- Closes the open underside of a monochromator, a dark box in which a grating splits light.
- The box stands on it, and it lies flat on a 4 mm chassis plate of bright metal. Light must neither leak in at the edge nor reflect from below.
- Datum: the grating's axis at the box's underside, x toward the slits.
- The box's foot spans x = -26 to 105.6 and y = ±40. Four screw ears reach out to y = ±51.
- M4 screws pass down through the ears into the chassis at x = -5 and 80, y = ±46.
- A filter wheel turns 1.7 mm above the box's underside, so nothing may rise into the box.
- It carries only the clamping force and the box's weight, under 1 kg.
- Indoors, 15 to 35 °C. There are two boxes in each of 1,000 instruments a year, so 2,000 floors.

The chassis already gives the stiffness, so this part only has to be flat, dark and tight against the box. Sheet aluminium does that. I laser-cut it from 5052, tumble off the burrs that would hold the box up, and anodise it black all over, since a bright surface under the beam would send stray light to the exit slit.

- **Thickness:** 1.5 mm. The sheet is clamped between the box and a 4 mm plate and doesn't have to span anything.
- **Outline:** 132 x 102 mm with 5 mm corners. It covers the whole foot of the box and reaches the outer edge of the ears. All four ears therefore stand at one height and the box isn't twisted when it is screwed down.
- **Holes:** four of 4.5 mm, for the M4 screws that hold the box. The floor needs no screws of its own.

It has no bends or raised features, so the filter wheel keeps its 1.7 mm.

The part in OpenSCAD (millimetres):

```openscad
// Monochromator floor.

$fn = 96;

MONO_FLOOR = 1.5;
MONO_BACK = 26;
MONO_FACE = 105;
MONO_EARS = [for (x = [-5, 80], y = [-46, 46]) [x, y]];

width = 102;
corner_r = 5;
ear_hole_d = 4.5;
eps = 0.01;

module rounded_rect(x, y, r) {
    translate([x[0] + r, y[0] + r])
        offset(r = r)
            square([x[1] - x[0] - 2 * r, y[1] - y[0] - 2 * r]);
}

module holes(points, d, z) {
    for (at = points)
        translate([at[0], at[1], z[0] - eps])
            cylinder(d = d, h = z[1] - z[0] + 2 * eps);
}

difference() {
    translate([0, 0, -MONO_FLOOR])
        linear_extrude(height = MONO_FLOOR)
            rounded_rect([-MONO_BACK, MONO_FACE + 1], [-width / 2, width / 2], corner_r);
    holes(MONO_EARS, ear_hole_d, [-MONO_FLOOR, 0]);
}
```
